- 200,000 a year are needed of this gear, which takes motor power to a quadcopter's propeller at one sixth of motor speed.
- Datum: rotor axis; heights from the pod's parting plane.
- Pinion: 11 teeth, module 0.4, 20 degrees, shift +0.3, centre distance 15.44 mm, teeth from z 11.4 to 15.9.
- Shaft: a 5 mm flange with its top at z 16.8; above it a 4.08 mm knurl to z 25, then 3.97 mm to z 37.5.
- Bearing tube inside: 8.6 mm across, up to z 15.9. The upper bearing lies from z 13.4 to 15.9.
- Three screws below, on a 9 mm radius at 90 degree steps, heads 4.2 mm across and up to z 11.6. They are driven after the gear is in place.
- Propeller: a socket from z 27.5 to 35, 7.8 mm across, with two flats 6.4 mm apart at the mouth and 6.2 mm at the roof.
- Cover: ceiling at z 20, then a 9.2 mm neck up to z 27.
- Load: at most 8 mN m on the pinion and 43 mN m at the propeller, at 5,000 rpm, lightly greased.

The ratio asks for 66 teeth, with a shift of -0.3 to suit the pinion. The teeth carry 8 / 2.2 = 3.6 N over a 3.5 mm face, which acetal takes easily, and it runs quietly on metal. It is moulded.

I place the teeth from z 12 to 15.5, round the upper bearing, so their push goes almost straight into it. The web therefore rises into a cap that clears the bearing tube by 0.5 mm and sits on the shaft's flange.

Four curved windows, 4.4 mm wide on the 9 mm radius, let the screws and driver through. The fourth keeps the wheel balanced.

A long sleeve rises through the cover's neck to the propeller. Its two flats are 6.0 mm apart at the top and leave about 0.1 mm a side in the socket. The bore is moulded small and tapered, then opened to a straight 4 mm, so that it grips the knurl by 0.08 mm and runs true.

The model, in build123d:

```python
"""Main gear. Pressed over the rotor shaft's knurl, down to its flange; the flats of its sleeve drive the propeller."""

import math
from build123d import *

DRAFT = 1.0
CORE_DRAFT = 0.6  # ribs, bosses and bores
MODULE = 0.4
GEAR_TEETH = 66
SHIFT = 0.3
BACKLASH = 0.06
HOLDER_SCREW_R = 9
BEARING_H = 2.5
BEARING_Z = (-3.5, 13.4)
TUBE_D = 8.6
TUBE_TOP = BEARING_Z[1] + BEARING_H
GEAR_Z, GEAR_H, GEAR_WEB, GEAR_CAP_Z = 12, 3.5, 1.3, 18.1
GEAR_RIM_R, GEAR_WINDOW, GEAR_WINDOW_ARC, GEAR_LEAD = 11.35, 4.4, 20, 0.2
SLEEVE_D, SLEEVE_FLATS, SOCKET_DEPTH = 7.4, 6, 7.5
FLANGE_Z = (TUBE_TOP + 0.3, GEAR_CAP_Z - GEAR_WEB)
STEM_D = 4
HUB_Z = 27.5


def polar(radius, degrees):
    return radius * math.cos(math.radians(degrees)), radius * math.sin(math.radians(degrees))


def lean(height, degrees=DRAFT):
    return abs(height) * math.tan(math.radians(degrees))


def peg(d, z0, z1, at=(0, 0), draft=CORE_DRAFT):
    """A round boss or core pin, d across at z0, that narrows toward z1."""
    plane = Plane((*at, z0), x_dir=(1, 0, 0), z_dir=(0, 0, z1 - z0))
    return Solid.make_cone(
        d / 2, d / 2 - lean(z1 - z0, draft), abs(z1 - z0), plane,
    ) if draft else Solid.make_cylinder(d / 2, abs(z1 - z0), plane)


def turned(*profile):
    """A body of revolution about z, from its (radius, z) corners."""
    with BuildPart() as part:
        with BuildSketch(Plane.XZ):
            Polygon(*profile, align=None)
        revolve(axis=Axis.Z)
    return part.part


def slab(points, y0, y1):
    """An outline in x and z, from y0 to y1."""
    with BuildPart() as part:
        with BuildSketch(Plane.XZ.offset(-y0)):
            Polygon(*points, align=None)
        extrude(amount=y1 - y0, dir=(0, 1, 0))
    return part.part


def across(points, x0, x1):
    """An outline in y and z, from x0 to x1."""
    return Rot(0, 0, 90) * slab(points, -x1, -x0)


def post(d, top, foot, at):
    """A plain boss that is d across at its free end."""
    return peg(d + 2 * lean(foot - top, CORE_DRAFT), foot, top, at)


def both_sides(shapes):
    return [copy for shape in shapes for copy in (shape, shape.mirror(Plane.XZ))]


def teeth(count, shift):
    """An involute wheel of 20 degrees, with a gap on +x."""
    pitch_r, pressure = MODULE * count / 2, math.radians(20)
    base_r, root_r, tip_r = pitch_r * math.cos(pressure), pitch_r + MODULE * (shift - 1.25), pitch_r + MODULE * (shift + 1)
    thick = MODULE * (math.pi / 2 + 2 * shift * math.tan(pressure)) - BACKLASH
    involute = lambda a: math.tan(a) - a
    half = lambda r: math.degrees(thick / (2 * pitch_r) + involute(pressure) - involute(math.acos(min(base_r / r, 1))))
    start_r, pitch = max(root_r, base_r), 360 / count
    radii = (start_r, (start_r + tip_r) / 2, tip_r)
    edges = []
    for k in range(count):
        middle = (k + 0.5) * pitch
        for s in (-1, 1):
            edges.append(Edge.make_three_point_arc(*[polar(r, middle + s * half(r)) for r in radii]))
            if start_r > root_r:
                edges.append(Edge.make_line(polar(root_r, middle + s * half(start_r)), polar(start_r, middle + s * half(start_r))))
        edges.append(Edge.make_three_point_arc(*[polar(tip_r, middle + s * half(tip_r)) for s in (-1, 0, 1)]))
        edges.append(Edge.make_three_point_arc(*[polar(root_r, k * pitch + s * (pitch / 2 - half(start_r))) for s in (-1, 0, 1)]))
    return Face(Wire(edges))


def gear_hollow():
    """The room under the gear's web and cap, which takes the top of the bearing tube."""
    web, rim, cap, roof, bore = GEAR_Z + GEAR_H - GEAR_WEB, GEAR_RIM_R, TUBE_D / 2 + 0.5, FLANGE_Z[1], STEM_D / 2
    return turned(
        (0, GEAR_Z), (rim + 0.05, GEAR_Z), (rim, web), (cap + 0.05, web), (cap, roof), (bore + GEAR_LEAD, roof),
        (bore - GEAR_LEAD, roof + 2 * GEAR_LEAD), (0, roof + 2 * GEAR_LEAD),
    )


def gear_core_pin():
    return peg(STEM_D - 0.1, GEAR_Z, HUB_Z + SOCKET_DEPTH)


def gear_blank():
    top, sleeve_top, cap = GEAR_Z + GEAR_H, HUB_Z + SOCKET_DEPTH, TUBE_D / 2 + 0.5 + GEAR_WEB
    with BuildPart() as gear:
        extrude(Pos(0, 0, GEAR_Z) * teeth(GEAR_TEETH, -SHIFT), GEAR_H, dir=(0, 0, 1))
        add(peg(2 * cap, top, GEAR_CAP_Z))
        add(post(SLEEVE_D, sleeve_top, GEAR_CAP_Z, (0, 0)))
        flat = (
            (SLEEVE_FLATS / 2, sleeve_top), (SLEEVE_FLATS / 2 + lean(SOCKET_DEPTH + 0.5, CORE_DRAFT), HUB_Z - 0.5), (SLEEVE_D, HUB_Z - 0.5),
            (SLEEVE_D, sleeve_top),
        )
        add(both_sides([across(flat, -5, 5)]), mode=Mode.SUBTRACT)
        add([gear_hollow(), gear_core_pin()], mode=Mode.SUBTRACT)
        with BuildSketch(Plane.XY.offset(top)), PolarLocations(0, 4):  # the holder's screws go in through these windows
            SlotArc(Edge.make_three_point_arc(*[polar(HOLDER_SCREW_R, s * GEAR_WINDOW_ARC / 2) for s in (-1, 0, 1)]), GEAR_WINDOW)
        extrude(amount=-GEAR_H, mode=Mode.SUBTRACT)
    return gear.part


with BuildPart() as gear:
    add(gear_blank())
    add(peg(STEM_D, GEAR_Z, HUB_Z + SOCKET_DEPTH, draft=0), mode=Mode.SUBTRACT)

result = gear.part
```
